- Job: the inboard side plate of one track on an 86 kg tracked robot with 25 kg aboard. It carries the gear motor, two rollers and the idler.
- Datum: sprocket axis; aft and up positive, in mm.
- Gear motor: 72 flange on the axis, 50 nose. It must slide in from the front, 10° below level. Four M6 screws from inboard at (16.6, -53.9), (44.5, -16.5), (36.2, 30.8), (-2.8, 56.4).
- Roller axles: M8 at (168, -34) and (285, -34).
- Idler axle: M16, 10 below the datum, moving from 423 to 443 aft.
- Two 40 square cross tubes meet the inboard face at 88 and 323 aft, from 46 to 6 below.
- Room: the track's lugs pass 73 from the sprocket axis.
- Loads on the sprocket axis, 31 outboard of the plate's middle: 1.2 kN upward and 0.5 kN of track pull aft; also 45 N m drive reaction.
- Mud and stones; 600 a year.

Everything here lies in one plane, so the part is a flat plate: 6 mm S355, laser cut, then drilled and tapped for the four M6 screws. Six millimetres gives those screws a full diameter of thread, so no nuts are needed on the track side.

The head is a 68 mm radius round the sprocket axis, which stays inside the lugs' 73. A 72.4 mm hole clears the flange. A mouth 52 mm wide, sloping 10° down, lets the 50 mm nose slide in from the front.

The sprocket axis lies 68 mm ahead of the front tube, where the section is 82 x 6 mm. 1.2 kN and the reaction give 127 N m, or 19 MPa; the track's pull adds about 30, and twist 40 in shear.

The idler's slot is 36.3 x 16.6 mm, for 20 mm of travel. Between the cross tubes the top edge drops by 38 mm so that mud can fall out.

The model, in CadQuery:

```python
"""Inner plate. Carries the gear motor on its round head, which is open forward to let it slide in. x runs aft and y up; y = 0 is the ground, and the sprocket's axis stands at (-213, 113)."""

import cadquery as cq

PANEL_PLAY = 0.4
BELT_T = 7
TREAD_H = 16
SPROCKET_Y = -213
SPROCKET_R = 90
IDLER_Y, IDLER_R = 213, 80
ROLLER_YS, ROLLER_R = (-45, 72), 56
BELT_Z = TREAD_H + BELT_T  # the wheels run at this height
SPROCKET_Z, IDLER_Z, ROLLER_Z = BELT_Z + SPROCKET_R, BELT_Z + IDLER_R, BELT_Z + ROLLER_R
IDLER_BOLT, ROLLER_BOLT = 16, 8
TENSION = (-3, 17)  # travel of the idler's axle
PLATE_T = 6
PLATE_Z = 64
PLATE_TOP = 146
PLATE_REAR = 250
PLATE_CHAMFER = 20
PLATE_HEAD_R, PLATE_MOUTH, PLATE_WAIST, PLATE_WAIST_Z = 68, 52, (-95, 85), 108
MOTOR_DIP = 10
MOUNTS = ((-7, 56), (-41, 24), (-41, -24), (-7, -56))
FLANGE_D = 72

MOTOR_PLANE = cq.Plane(origin=(SPROCKET_Y, SPROCKET_Z, 0)).rotated((0, 0, 180 + MOTOR_DIP))


def side_plate(front):
    """What both plates of a track share: outline, roller holes and the idler's slot."""
    return (
        cq.Workplane("XY")
        .moveTo((front + PLATE_REAR) / 2, (PLATE_Z + PLATE_TOP) / 2)
        .rect(PLATE_REAR - front, PLATE_TOP - PLATE_Z)
        .extrude(PLATE_T)
        .edges("|Z and >X")
        .chamfer(PLATE_CHAMFER)
        .edges("|Z")
        .fillet(2)
        .pushPoints([(y, ROLLER_Z) for y in ROLLER_YS])
        .circle((ROLLER_BOLT + 0.4) / 2)
        .cutBlind(PLATE_T)
        .pushPoints([(IDLER_Y + sum(TENSION) / 2, IDLER_Z)])
        .slot2D(TENSION[1] - TENSION[0] + IDLER_BOLT + 0.3, IDLER_BOLT + 0.6)
        .cutBlind(PLATE_T)
    )


def inner_plate_blank():
    """The inner plate as the laser leaves it."""
    rise = PLATE_TOP - PLATE_WAIST_Z
    head = cq.Workplane(MOTOR_PLANE).circle(PLATE_HEAD_R).extrude(PLATE_T)
    flange = cq.Workplane(MOTOR_PLANE).circle((FLANGE_D + PANEL_PLAY) / 2).extrude(PLATE_T)
    mouth = (
        cq.Workplane(MOTOR_PLANE)
        .moveTo(PLATE_HEAD_R, 0)
        .rect(2 * PLATE_HEAD_R, PLATE_MOUTH)
        .extrude(PLATE_T)
    )
    front, rear = PLATE_WAIST  # lower between the cross tubes, where the mud falls out
    waist = (
        cq.Workplane("XY")
        .polyline([
            (front, PLATE_TOP),
            (front + rise / 2, PLATE_WAIST_Z),
            (rear - rise / 2, PLATE_WAIST_Z),
            (rear, PLATE_TOP),
        ])
        .close()
        .extrude(PLATE_T)
    )
    return side_plate(SPROCKET_Y).union(head).cut(flange).cut(mouth).cut(waist)


def plate_mounts():
    """The four M6 holes that take the gear motor."""
    return cq.Workplane(MOTOR_PLANE).pushPoints(MOUNTS).circle(6 / 2).extrude(PLATE_T)


result = inner_plate_blank().cut(plate_mounts())
```
